A robot's forearm turns in one crossed roller bearing at the front of the elbow housing. This part holds the bearing's outer ring and closes the oil room. Measure from the housing's front face.

- Housing: 142 mm across, 12 M4 threads on a 131 mm circle, the first at 15°.
- Outer ring: Ø120, 3 mm proud of the face. The screws' force must go into the ring alone.
- O-ring: 1.5 mm cord on Ø121, in a seat Ø124 × 1 mm in the housing.
- Shaft seal: 90 × 110 × 8 mm, running on a Ø90 hub.
- The forearm's flange, Ø140, turns 14 mm ahead of the face.
- Tilting load: up to 612 N m.
- A 3 mm gauge hole in the side marks zero.
- Yearly need: 300.

The ring must be clamped before the cap touches the housing. A recess of 2.8 mm over a ring that stands 3 mm proud leaves 0.2 mm open all round. The O-ring then has 1.2 mm of height for its 1.5 mm cord, and closes the gap with a fifth of squeeze.

The cap is turned from 6061 tube, 142 mm across and 12.8 mm long. Its front stops 1 mm short of the forearm's flange. From that side a 110 mm bore, 8 deep, takes the seal against a 2 mm lip.

At the worst tilt the most loaded screw sees 4 × 612 / (12 × 0.131) = 1.6 kN, well below an M4's preload of about 4 kN. The heads sink into 7.5 mm counterbores 4.8 mm deep, so nothing stands out toward the turning flange.

CAD program (build123d, mm):

```python
"""Bearing cap. z = 0 is its back, 0.2 mm ahead of the housing's front face; z points toward the forearm."""

import math
from dataclasses import dataclass
from build123d import *

J4_Z = 155  # elbow up to the forearm's line
FOREARM_L = 655  # elbow to the wrist centre
LEAD = 0.5  # lead-in chamfer of bores and spigots
FIT = 0.04  # play of the bearing's outer ring in the cap's recess, added to the recess
PITCH = {3: 0.5, 4: 0.7, 5: 0.8, 6: 1, 8: 1.25, 10: 1.5, 12: 1.75, 16: 2, 20: 2.5}
CLEAR = {3: 3.4, 4: 4.5, 5: 5.5, 6: 6.6, 8: 9, 10: 11, 16: 18}
TAP_DRILL = {3: 2.5, 4: 3.3, 5: 4.2, 6: 5, 8: 6.8, 10: 8.5, 12: 10.2, 16: 14, 20: 17.5}
DRILL_POINT = 140
RUN_ON = 2.5  # pitches of drilled hole under a blind thread
WAYS = {"+X": ((1, 0, 0), (0, 1, 0)), "-X": ((-1, 0, 0), (0, -1, 0)), "+Y": ((0, 1, 0), (-1, 0, 0)), "-Y": ((0, -1, 0), (1, 0, 0)), "+Z": ((0, 0, 1), (1, 0, 0)), "-Z": ((0, 0, -1), (1, 0, 0))}


def facing(way, x=0, y=0, z=0):
    """The plane through a point that looks along an axis; on upright planes the second coordinate is height."""
    return Plane((x, y, z), x_dir=WAYS[way][1], z_dir=WAYS[way][0])


def polar(r, angle):
    return r * math.cos(math.radians(angle)), r * math.sin(math.radians(angle))


def ring(pcd, count, start=0):
    return [polar(pcd / 2, start + 360 * k / count) for k in range(count)]


@dataclass(frozen=True)
class Holes:
    """Like holes below a plane. kind: clear, tap or ream; sink: diameter and height of the spot face above the plane."""
    plane: Plane
    spots: list
    d: float
    depth: float
    kind: str = "clear"
    blind: bool = False
    sink: tuple = None
    pitch: float = None

    @property
    def lead(self):
        return self.pitch or PITCH[self.d]

    @property
    def drill(self):
        if self.kind == "tap":
            return self.d - self.pitch if self.pitch else TAP_DRILL[self.d]
        return round(self.d - 0.2, 1) if self.kind == "ream" else self.d

    @property
    def drilled(self):
        """Depth of the drill's full diameter."""
        return self.depth + self.blind * {"tap": RUN_ON * (self.kind == "tap" and self.lead), "ream": 1, "clear": 0}[self.kind]

    @property
    def point(self):
        return self.drill / 2 / math.tan(math.radians(DRILL_POINT / 2))

    def seats(self, lift=0):
        return [self.plane.location * Pos(x, y, lift) for x, y in self.spots]


def zero_hole(plane):
    """One of an axis's two holes, which a two-pin gauge enters when the axis stands at zero"""
    return Holes(plane, [(0, 0)], 3, 2.5, blind=True)


@dataclass(frozen=True)
class Bore:
    """A stepped bore below a plane: (diameter, depth) from the mouth inward, each mouth with a lead-in."""
    plane: Plane
    steps: tuple


def spun(points):
    return Solid.revolve(Face(Wire.make_polygon([(r, 0, z) for r, z in points])), 360, Axis.Z)


def drill(*patterns):
    """Cuts holes into the piece that is being built."""
    cutters = []
    for h in patterns:
        top = [(0, h.sink[1]), (h.sink[0] / 2, h.sink[1]), (h.sink[0] / 2, 0), (h.d / 2, 0)] if h.sink else [(0, 1), (h.d / 2, 1)]
        if not h.blind:
            end = [(h.d / 2, -h.depth - 0.5), (0, -h.depth - 0.5)]
        else:
            end = [(h.d / 2, -h.depth), *([(h.drill / 2, -h.depth), (h.drill / 2, -h.drilled)] if h.kind != "clear" else []), (0, -h.drilled - h.point)]
        cutter = spun(top + end)
        cutters += [cutter.moved(seat) for seat in h.seats()]
    add(cutters, mode=Mode.SUBTRACT)


@dataclass(frozen=True)
class Wave:
    """Strain-wave unit. z = 0 is the flange's input side, the output lies toward +z"""
    od: int
    flange: int
    pcd: int
    count: int
    screw: int
    body: int
    depth: float
    out_d: int
    out_z: int
    out_pcd: int
    out_count: int
    out_screw: int
    bore: int
    shaft: int
    in_d: int
    in_pcd: float
    dowel_r: int
    ratio: int
    rated: int
    peak: int
    grams: int
    build: str

    @property
    def spots(self):
        return ring(self.pcd, self.count, 180 / self.count)

    @property
    def out_spots(self):
        return ring(self.out_pcd, self.out_count)

    @property
    def dowel_spot(self):
        return polar(self.dowel_r, 180 / self.out_count)

    @property
    def in_spots(self):
        return ring(self.in_pcd, 6)

    @property
    def in_z(self):
        return -self.depth - WAVE_INPUT_L


WAVE25 = Wave(110, 9, 102, 12, 4, 90, 27.5, 76, 21, 66, 12, 4, 29, 35, 42, 35.5, 33, 50, 51, 127, 1400, "hollow, high-torque series, without output bearing")
WAVE_INPUT_L = 6
ROLL_Y1 = 182
J4_SEAT_Y = 144
HUB_SEAL = (90, 110, 8)
ROLL_BEARING, ROLL_BEARING_Y = (80, 120, 16), 169
ROLL_BEAD_R = 71
BEARING_CAP_PCD = 131
CLAMP_GAP = 0.2  # stays open under the bearing's cap and under the hub, so that their screws load the bearing's rings and nothing else
CAP_O_RING_SEAT = (124, 1)
J4_BORE = Bore(facing("+Y", 0, ROLL_Y1, J4_Z), (CAP_O_RING_SEAT, (ROLL_BEARING[1], ROLL_Y1 - ROLL_BEARING_Y), (WAVE25.od + 2, ROLL_Y1 - J4_SEAT_Y), (WAVE25.body, ROLL_Y1 - J4_SEAT_Y + 22)))
BEARING_CAP_THREADS = Holes(J4_BORE.plane, ring(BEARING_CAP_PCD, 12, 15), 4, 10, "tap", True)
ROOT_Y = 196 - FOREARM_L


def turned(outside, inside):
    """Revolves the wall between two profiles into the piece that is being built."""
    points = [(d / 2, 0, z) for d, z in [*outside, *inside[::-1]]]
    revolve(Face(Wire.make_polygon(points)), Axis.Z)


def stepped(*steps, inner=False, edge=LEAD):
    """A profile from (diameter, from, to) steps, with a chamfer on every edge that stands out."""
    sign, points = -1 if inner else 1, []
    for k, (d, a, b) in enumerate(steps):
        free = [j < 0 or j == len(steps) or sign * (d - steps[j][0]) > 2 * edge for j in (k - 1, k + 1)]
        free = [f and d > 0 for f in free]
        points += [(d - 2 * sign * edge, a), (d, a + edge)] if free[0] else [(d, a)]
        points += [(d, b - edge), (d - 2 * sign * edge, b)] if free[1] else [(d, b)]
    return points


BEARING_CAP_Y = ROLL_Y1 + CLAMP_GAP
BEARING_CAP_L, BEARING_CAP_RECESS = ROOT_Y + FOREARM_L - BEARING_CAP_Y - 1, ROLL_BEARING_Y + ROLL_BEARING[2] - BEARING_CAP_Y
BEARING_CAP = (stepped((2 * ROLL_BEAD_R, 0, BEARING_CAP_L)),
               stepped((ROLL_BEARING[1] + FIT, 0, BEARING_CAP_RECESS), (HUB_SEAL[1] - 5, BEARING_CAP_RECESS, BEARING_CAP_L - HUB_SEAL[2]), (HUB_SEAL[1], BEARING_CAP_L - HUB_SEAL[2], BEARING_CAP_L), inner=True))
BEARING_CAP_HOLES = Holes(facing("+Z", z=8), BEARING_CAP_THREADS.spots, CLEAR[4], 8, sink=(7.5, BEARING_CAP_L - 8))
BEARING_CAP_ZERO = zero_hole(facing("-X", -ROLL_BEAD_R, 0, BEARING_CAP_L / 2))

with BuildPart() as cap:
    turned(*BEARING_CAP)
    drill(BEARING_CAP_HOLES, BEARING_CAP_ZERO)

result = cap.part
```
